Floor, front and back of a watertight box for a tracked carrier's fuses, contactor and radio board; 200 a year. Separate walls close both ends, and a flat rim is welded on top, 100 mm up. It stands on a tray and needs 170 x 200 mm clear inside (along x and y). From the floor's middle, x forward and y left, in mm: M5 fixings to the tray at (-70, 88), (70, 40), (46, -88); M4 fixings for the contents at (-36, 70), (58, 70), (-49, 30), (31, 30), (66, -71), (66, -1), (22, -72), (22, -18); M3 board supports at x -78.5 and -13.5, y -94.5 and -9.5. Seven M16 cable glands with 20 mm nuts pass the back: y 70, 30, -10, -50 at height 56, and y 50, 10, -30 at 82. It gets hosed; the contents weigh under 1 kg.

Water is the enemy, so I want few seams and no open hole in the floor. One sheet folded to a U gives floor, front and back without a weld between them. With under 1 kg inside, 1.5 mm DC01 is stiff enough, and it folds to a tight 1.5 mm inner radius.

The U is 180 mm across its walls, 100 high and 207 long, which leaves 177 x 207 mm inside. It is laser-cut flat with the seven gland holes of 16.3 mm, then folded.

All fixings are press-in studs and standoffs, which fill their holes: three of 5 mm for the tray, eight of 4 mm for the contents and four of 4.2 mm for the board. These are drilled, for a closer fit than the laser gives. The standoffs' own M3 threads run right through the floor, so the board's four screws go in with thread locker, which seals them. The two rows of glands are staggered, so neighbouring nuts stay more than 9 mm apart.

CAD program (OpenSCAD, mm):

```openscad
// Control box. Floor, front and back in one U, drawn with x across the chassis and y to the rear.

$fn = 96;
EPS = 0.01;

BOX_L = 180;
BOX_W = 210;
BOX_H = 100;
BOX_T = 1.5;
BOX_BEND = 1.5;
OPENING_W = BOX_W - 2 * BOX_T;
BOX_FIXINGS = [[-70, 88], [70, 40], [46, -88]]; // these and the following places are measured from the box's middle
GLAND_HOLE = 16.3;
STUD_Z = 56;
UPPER_PORT_Z = 82;
SIDE_PORTS = [
    [66, STUD_Z],        // minus
    [36, STUD_Z],        // battery
    [6, STUD_Z],         // plus
    [-24, UPPER_PORT_Z], // signal
    [-58, UPPER_PORT_Z], // brake
];
REAR_PORTS = [
    [70, STUD_Z],        // to isolator
    [30, STUD_Z],        // from isolator
    [-10, STUD_Z],       // to converter
    [-50, STUD_Z],       // from converter
    [50, UPPER_PORT_Z],  // panel
    [10, UPPER_PORT_Z],  // stop
    [-30, UPPER_PORT_Z], // aerial
];
FUSE_POSTS = [-25, 25];
CONTACTOR_POSTS = [-15, 15];
// x, y and turn; the heavy leads run straight from gland to post
FUSE_AT = [SIDE_PORTS[1][0] - FUSE_POSTS[1], REAR_PORTS[0][0], 0];
CONTACTOR_AT = [SIDE_PORTS[2][0] - CONTACTOR_POSTS[1], REAR_PORTS[1][0], 0];
BUS_AT = [SIDE_PORTS[0][0], -36, 90];
FUSE_BLOCK_AT = [22, -45, 90];
FUSE_EARS = 94;
CONTACTOR_EARS = 80;
BUS_EARS = 70;
FUSE_BLOCK_EARS = 54;
STUDS = [
    for (part = [[FUSE_AT, FUSE_EARS], [CONTACTOR_AT, CONTACTOR_EARS], [BUS_AT, BUS_EARS], [FUSE_BLOCK_AT, FUSE_BLOCK_EARS]])
        for (end = [-1, 1])
            let (at = part[0], reach = end * part[1] / 2)
                at[2] != 0 ? [at[0], at[1] + reach] : [at[0] + reach, at[1]]
];
STUD_HOLE = 4;
TRAY_STUD_HOLE = 5;
STANDOFF_HOLE = 4.2;
BOARD_AT = [-46, -52];
BOARD_L = 75;
BOARD_W = 95;
BOARD_HOLES = [for (x = [-1, 1]) for (y = [-1, 1]) [x * (BOARD_L / 2 - 5), y * (BOARD_W / 2 - 5)]];
STANDOFFS = [for (hole = BOARD_HOLES) BOARD_AT + hole];

// A rectangle that stands on y = 0, with its two lower corners rounded.
module round_bottomed(width, height, radius) {
    hull() {
        for (side = [-1, 1])
            translate([side * (width / 2 - radius), radius])
                circle(r = radius);
        translate([-width / 2, radius])
            square([width, height - radius]);
    }
}

// A U that stands on y = 0.
module channel_section(width, height, thickness, radius) {
    difference() {
        round_bottomed(width, height, radius + thickness);
        translate([0, thickness])
            round_bottomed(width - 2 * thickness, height, radius);
    }
}

module floor_holes(places, hole) {
    for (p = places)
        translate([p[1], -p[0], -EPS])
            cylinder(d = hole, h = BOX_T + 2 * EPS);
}

difference() {
    rotate([90, 0, 90])
        linear_extrude(height = OPENING_W, center = true)
            channel_section(BOX_L, BOX_H, BOX_T, BOX_BEND);

    floor_holes(BOX_FIXINGS, TRAY_STUD_HOLE);
    floor_holes(STUDS, STUD_HOLE);
    floor_holes(STANDOFFS, STANDOFF_HOLE);

    for (port = REAR_PORTS)
        translate([port[0], BOX_L / 2 + EPS, port[1]])
            rotate([90, 0, 0])
                cylinder(d = GLAND_HOLE, h = BOX_T + 2 * EPS);
}
```
